This spindle carries a turning gripper head and passes vacuum down into it. z = 0 is the top of the head's frame.

The frame has a 10 mm pilot bore 3.5 mm deep, which is also the vacuum inlet, four M3 clearance holes on an 11 mm radius, and a 3 mm dowel hole on that radius at 45 degrees. A 10 x 1.5 O-ring lies round the pilot bore in a 13.6 mm recess, 1.2 mm deep, and seals against the flange. The housing's lower end is at z = 7. A 12 x 21 x 5 bearing starts at z = 7.5 and an 8 x 22 x 7 one at z = 50. Lips of two 12 mm shaft seals run at z = 14 and 45, with vacuum of -0.6 bar between them. An 8 mm coupling sleeve clamps the upper ring from z = 57, ends its bore at z = 87.5, and has set screws at z = 65, 75 and 85 and an M4 screw down the axis.

Spindle and housing lift out together through a 28.5 mm bore. Torque is 2 N m; tilt is 11.7 N m when someone leans on the head. The spindle goes in upward through the seals. The tool has a left and a right head: the right one's frame is turned a quarter from the left one's, but the set screws face the same way on both. Twenty a year.

From the flange up, each seat is smaller than the one below it, so bearings and seals go on from the top. A 28 mm flange passes the 28.5 mm bore and, at 6.5 mm thick, clears the housing by 0.5 mm. A 14 mm shoulder carries the lower bearing on a 12.01 mm press fit. The upper one slips onto 7.99 mm and is clamped by the sleeve.

The 11.96 mm seal track starts with a 20 degree lead-in. The 3 mm cross hole lies in a 10.5 mm waist, so its edge can't cut the lower lip on the way through. A 4.5 mm bore takes the vacuum down to the pilot.

Tilt gives about 70 MPa at the lower journal and about 75 MPa across the waist, easy for C45. I need steel anyway for a track that can be hardened and ground against wear. It is turned, milled, hardened on the track, ground with both journals and blackened. Two flats at right angles give a choice of clocking.

The model, in FreeCAD:

```python
"""Spindle. Flange on z = 0. The vacuum enters by the cross hole and leaves by the pilot. One flat for each hand of head."""

import math
import FreeCAD as App
import Part
from FreeCAD import Vector

PITCH = {2: 0.4, 2.5: 0.45, 3: 0.5, 4: 0.7, 5: 0.8, 6: 1.0, 8: 1.0}  # coarse, but for M8 x 1
DRILL_POINT = 140
LEAD_IN = 0.5
DOWEL_PRESS = 2.98
PILOT_PLAY = 0.04
LOWER_Z = 54
LOWER_T = 8
SHAFT_D = 8
SHAFT_FLAT = 3.3
SLEEVE_Z = 98
HOUSING_Z = LOWER_Z + LOWER_T
LOW_W = 5
TOP_W = 7
LOW_BEARING = -16.5
TOP_BEARING = 26
FRAME_Z = 29
FRAME_T = 9
FRAME_TOP = FRAME_Z + FRAME_T
KEY_DOWEL_AT = 45
FLANGE_D, FLANGE_T, FLANGE_SCREW_R = 28, 6.5, 11
PILOT_D, PILOT_L, SHOULDER_D = 10, 3, 14
SHOULDER_TO, TOP_SEAT = (HOUSING_Z + z - FRAME_TOP for z in (LOW_BEARING, TOP_BEARING))
JOURNAL_D, TRACK_D, TOP_JOURNAL_D = 12.01, 11.96, 7.99  # a press fit, the seals' hardened track, and a slip fit that the sleeve clamps
TRACK_FROM, STUB_FROM = SHOULDER_TO + LOW_W + LEAD_IN, TOP_SEAT + TOP_W + LEAD_IN
STUB_TO, STUB_FLAT_L, STUB_THREAD, STUB_DRILL = SLEEVE_Z + 27 - FRAME_TOP, 25, 6.5, 8.5
RAMP_D, RAMP_ANGLE, WAIST_D, WAIST_L = 10, 20, 10.5, 5
SPINDLE_BORE, SPINDLE_BORE_L, SPINDLE_CROSS_D, SPINDLE_CROSS_Z = 4.5, 43, 3, 37
X = Vector(1, 0, 0)
Z = Vector(0, 0, 1)


def polar(r, angle, z=0):
    return Vector(r * math.cos(math.radians(angle)), r * math.sin(math.radians(angle)), z)


def point_length(d):
    return d / 2 / math.tan(math.radians(DRILL_POINT / 2))


def ramp(small, large):
    """The length of a cone that leads a seal's lip from one diameter onto another."""
    return (large - small) / 2 / math.tan(math.radians(RAMP_ANGLE))


def blind_hole(d, depth, at, into):
    """A drilled hole with its point."""
    tip = Part.makeCone(d / 2, 0, point_length(d), at + into * depth, into)
    return Part.makeCylinder(d / 2, depth, at, into).fuse(tip)


def bore(d, depth, at, into):
    return Part.makeCylinder(d / 2, depth, at, into)


def tapped_hole(size, thread, drilled, at, into):
    return blind_hole(size - PITCH[size], drilled, at, into).fuse(bore(size, thread, at, into))


def half_section(points):
    """The face to revolve about Z, from (radius, z) corners."""
    corners = [Vector(r, 0, z) for r, z in points]
    return Part.Face(Part.makePolygon(corners + corners[:1]))


def circle_of(r, first, z=0):
    return [polar(r, first + 90 * k, z) for k in range(4)]


FLANGE_SCREWS = circle_of(FLANGE_SCREW_R, 0, FLANGE_T)
KEY_DOWEL = polar(FLANGE_SCREW_R, KEY_DOWEL_AT, FLANGE_T)

pilot, journal, track, seat, stub, c = (PILOT_D - PILOT_PLAY) / 2, JOURNAL_D / 2, TRACK_D / 2, TOP_JOURNAL_D / 2, (SHAFT_D - PILOT_PLAY) / 2, LEAD_IN
waist, flank = WAIST_L / 2, WAIST_L / 2 + ramp(WAIST_D, TRACK_D)
spindle = half_section([
    (0, -PILOT_L), (pilot - c, -PILOT_L), (pilot, c - PILOT_L), (pilot, 0), (FLANGE_D / 2, 0), (FLANGE_D / 2, FLANGE_T),
    (SHOULDER_D / 2, FLANGE_T), (SHOULDER_D / 2, SHOULDER_TO), (journal, SHOULDER_TO), (journal, TRACK_FROM), (track, TRACK_FROM),
    (track, SPINDLE_CROSS_Z - flank), (WAIST_D / 2, SPINDLE_CROSS_Z - waist),
    (WAIST_D / 2, SPINDLE_CROSS_Z + waist), (track, SPINDLE_CROSS_Z + flank),
    (track, TOP_SEAT - ramp(RAMP_D, TRACK_D)), (RAMP_D / 2, TOP_SEAT), (seat, TOP_SEAT), (seat, STUB_FROM), (stub, STUB_FROM),
    (stub, STUB_TO - c), (stub - c, STUB_TO), (0, STUB_TO),
]).revolve(Vector(0, 0, 0), Z, 360)

spindle = spindle.cut(blind_hole(SPINDLE_BORE, SPINDLE_BORE_L, Vector(0, 0, -PILOT_L), Z))
spindle = spindle.cut(bore(SPINDLE_CROSS_D, TRACK_D, Vector(track, 0, SPINDLE_CROSS_Z), -X))
spindle = spindle.cut(tapped_hole(4, STUB_THREAD, STUB_DRILL, Vector(0, 0, STUB_TO), -Z))
for at in FLANGE_SCREWS:
    spindle = spindle.cut(bore(3, FLANGE_T, at, -Z))
spindle = spindle.cut(bore(DOWEL_PRESS, FLANGE_T, KEY_DOWEL, -Z))

flat = Part.makeBox(SHAFT_D, SHAFT_D, STUB_FLAT_L, Vector(SHAFT_FLAT, -SHAFT_D / 2, STUB_TO - STUB_FLAT_L))
for angle in (0, 90):
    spindle = spindle.cut(flat.rotated(Vector(0, 0, 0), Z, angle))

result = spindle.removeSplitter()
Part.show(result)
```
